The body of a jug's tap leads water from the wall to a spout and houses a spring-closed valve. Datum: where the upright valve axis crosses the level shank axis; y points to the jug.
- Wall: outer face at y = 20.6 mm, 1.5 mm thick, 17 mm hole. Washers of 25 mm lie on both faces, each 2.4 mm thick when fitted.
- Nut inside: 14.7 mm bore, 16.8 mm thread root, 2.5 mm pitch, 12 mm long.
- A dust cap's tether ring, 22.2 mm bore and 1.2 mm thick, turns just in front of the outer washer. The cap's soft plug, 17.45 by 9.25 mm with 2.5 mm corners, grips in the last 3 mm of the spout's bore, which are parallel.
- Valve: an 11.5 mm soft nose closes downward at z = −4 with 16 N and lifts 3 mm. Its cup, up to 18.4 mm across, has a 22 mm rim clamped at z = 16.
- Bonnet: 22.6 mm bore, 24.7 mm thread root, 2 mm pitch, seating at z = 8.5. Its thread is timed so that the lever then faces forward; for this the body's thread starts at +x at z = 9.4.
- Ground at z = −31.
- Flow: 2.5 L/min at 0.3 m head.
- Cold drinking water; 100,000 yearly.

Three passages meet here, so each is shaped to draw straight on its own side core: chamber up, inlet back, spout down. Polypropylene is injection moulded round them in two halves. The outer threads lie across that parting; the seat is formed by the chamber's core and has no parting line.

The seat is a raised ring round an 8 mm bore, whose 50 mm² passes about 60 mL/s at 0.3 m. The inlet is up to 11 mm wide, leaving 1.75 mm of wall under the shank's thread.

A 25 mm flange and a 22 mm shoulder, 1.2 mm long, make room for the tether ring; the washer seals on the shoulder's end. The shank is 16.5 mm across. Its plain part stops the nut 0.6 mm past its normal place, which protects the washers.

The spout is 21 by 12.5 mm outside and 17 by 9 mm inside. Its mouth slants 30° toward the user, and its lowest point is 2.4 mm above the ground.

The model, in CadQuery:

```python
"""Tap body."""

from math import cos, radians, tan
import cadquery as cq


class Thread:
    def __init__(self, root, crest, pitch, flat, flank):
        self.root, self.crest, self.pitch, self.flat, self.flank = root, crest, pitch, flat, flank


DRAFT = 1
SQUEEZE = 0.8  # fitted thickness of a seal over its free thickness
CHAMBER = Thread(11.2, 12.2, 2, 0.7, 10)
SHANK = Thread(7.25, 8.25, 2.5, 0.6, 30)  # 16.5 across, as on water cooler taps
WALL = 1.5
BODY_W, BODY_TOP, COLLAR_R, COLLAR_Z, BELLY_Z, BELLY_W, BELLY_D = 25, 16, 13.4, 6.5, -8, 22.5, 20
BORE_R, FLOOR_R, FLOOR_Z, SEAT_Z, SEAT_R, INLET_R = 9.5, 8.4, -6, -4, 4, 5.5
CHAMBER_THREAD_Z, CHAMBER_TURNS = 9.4, 2.5
SPOUT_W, SPOUT_D, SPOUT_END, MOUTH_Z, MOUTH_SLANT = 21, 12.5, -29, -25, 30
SPOUT_Y, OUTLET_W, OUTLET_D = -1.5, 17, 9  # upright behind its slanted mouth, so that its core draws straight down
MOUTH = cq.Location((0, SPOUT_Y, MOUTH_Z), (1, 0, 0), -MOUTH_SLANT)
BARREL_R, FLANGE_Y, FLANGE_R, FLANGE_T = 7.6, 15.2, 12.5, 1.8
SHOULDER_R, SHOULDER_L = 11, 1.2  # as long as the dust cap's ring is thick: the outer washer seals on it and pinches the ring
WASHER_T = 3
WASHER_Y = FLANGE_Y + FLANGE_T + SHOULDER_L
WALL_Y = WASHER_Y + SQUEEZE * WASHER_T
NUT_Y = WALL_Y + WALL + SQUEEZE * WASHER_T
NUT_STOP = 0.6  # so much further on, at 30% squeeze, the nut seats on the shank's plain part
SHANK_THREAD_Y, SHANK_TURNS, SHANK_END = 25.5, 4.5, 39
BONNET_Z = 8.5
PLUG_GRIP = 3


def turned(*points, plane="XZ"):
    """A solid of revolution through points (radius, place along the axis); a third number rounds that corner."""
    outline = [p[:2] for p in points]
    profile = cq.Sketch().polygon(outline + outline[:1])
    for corner in [p for p in points if len(p) == 3]:
        profile = profile.vertices(cq.selectors.NearestToPointSelector(corner[:2])).fillet(corner[2]).reset()
    return cq.Workplane(plane).placeSketch(profile).revolve(360, (0, 0, 0), (0, 1, 0))


def ridge(thread, z, turns):
    """A trapezoid wound about Z, starting at +X at height z."""
    foot, crest, flat = thread.root - 0.3, thread.crest, thread.flat
    half = flat / 2 + (crest - foot) * tan(radians(thread.flank))
    path = cq.Wire.makeHelix(thread.pitch, thread.pitch * turns, crest)
    return (
        cq.Workplane("XZ")
        .polyline([(foot, -half), (crest, -flat / 2), (crest, flat / 2), (foot, half)])
        .close()
        .sweep(path, isFrenet=True)
        .translate((0, 0, z))
    )


def oblong(width, depth, radius, y, z):
    """A rounded oblong whose front and back are drafted from the parting at x = 0."""
    side = depth / 2 - width / 2 * tan(radians(DRAFT))
    points = [(0, -depth / 2), (width / 2, -side), (width / 2, side), (0, depth / 2), (-width / 2, side), (-width / 2, -side)]
    section = cq.Sketch().polygon(points + points[:1]).vertices("<X or >X").fillet(radius).reset()
    return section.moved(cq.Location((0, y, z)))


def chamber_room():
    """The valve chamber with its raised seat."""
    return turned((0, BELLY_Z), (SEAT_R - 0.05, BELLY_Z), (SEAT_R, SEAT_Z - 0.2), (SEAT_R + 0.2, SEAT_Z), (SEAT_R + 1, SEAT_Z),
                  (SEAT_R + 1.6, FLOOR_Z, 0.5), (FLOOR_R, FLOOR_Z, 0.5), (BORE_R, BODY_TOP), (0, BODY_TOP))


def inlet_room():
    return turned((0, 6), (INLET_R - 0.35, 6), (INLET_R, SHANK_END), (0, SHANK_END), plane="XY")


def mouth_outline(up, width, depth, radius=2.5):
    """A section of the outlet, parallel to the plane of the slanted mouth, so far up the upright bore."""
    outline = cq.Sketch().rect(width, depth / cos(radians(MOUTH_SLANT))).vertices().fillet(radius).reset()
    return outline.moved(cq.Location((0, 0, up)) * MOUTH)


def spout_room():
    top = cq.Sketch().rect(OUTLET_W - 0.5, OUTLET_D - 0.5).vertices().fillet(2.2).reset()
    return (
        cq.Workplane("XY")
        .placeSketch(
            top.moved(cq.Location((0, SPOUT_Y, BELLY_Z))),
            mouth_outline(PLUG_GRIP, OUTLET_W, OUTLET_D),
            mouth_outline(-1, OUTLET_W, OUTLET_D),
        )
        .loft(ruled=True)
    )


def tap_outside():
    flange_back = FLANGE_Y + FLANGE_T
    belly = (
        cq.Workplane("XY")
        .placeSketch(oblong(BODY_W, BODY_W, BODY_W / 2 - 1, 0, COLLAR_Z), oblong(BELLY_W, BELLY_D, 7, 0, BELLY_Z))
        .loft()
    )
    spout = (
        cq.Workplane("XY")
        .placeSketch(oblong(BELLY_W, BELLY_D + 2 * SPOUT_Y, 7, SPOUT_Y, BELLY_Z), oblong(SPOUT_W, SPOUT_D, 3.5, SPOUT_Y, SPOUT_END))
        .loft()
    )
    below_mouth = cq.Workplane(cq.Plane(MOUTH)).rect(60, 60).extrude(-20)
    collar = turned((0, COLLAR_Z), (BODY_W / 2, COLLAR_Z), (COLLAR_R, COLLAR_Z + 1), (COLLAR_R, BONNET_Z - 0.05), (CHAMBER.root, BONNET_Z + 0.06),
                    (CHAMBER.root, BODY_TOP), (0, BODY_TOP))  # the bonnet seats on this collar
    shank = turned((0, 0), (BARREL_R, 0), (BARREL_R, FLANGE_Y - 0.3, 1), (FLANGE_R, FLANGE_Y, 0.5), (FLANGE_R, flange_back - 0.1),
                   (SHOULDER_R, flange_back), (SHOULDER_R, WASHER_Y - 0.1), (SHANK.crest, WASHER_Y + 0.1, 0.4),
                   (SHANK.crest, NUT_Y - NUT_STOP), (SHANK.root, NUT_Y - NUT_STOP + 1), (SHANK.root, SHANK_END - 0.5),
                   (SHANK.root - 0.5, SHANK_END), (0, SHANK_END), plane="XY")
    return (
        belly.union(spout)
        .cut(below_mouth)
        .union(collar)
        .union(ridge(CHAMBER, CHAMBER_THREAD_Z, CHAMBER_TURNS))
        .union(shank)
        .union(ridge(SHANK, SHANK_THREAD_Y, SHANK_TURNS).rotate((0, 0, 0), (1, 0, 0), -90))
    )


result = tap_outside().cut(chamber_room()).cut(inlet_room()).cut(spout_room())
```
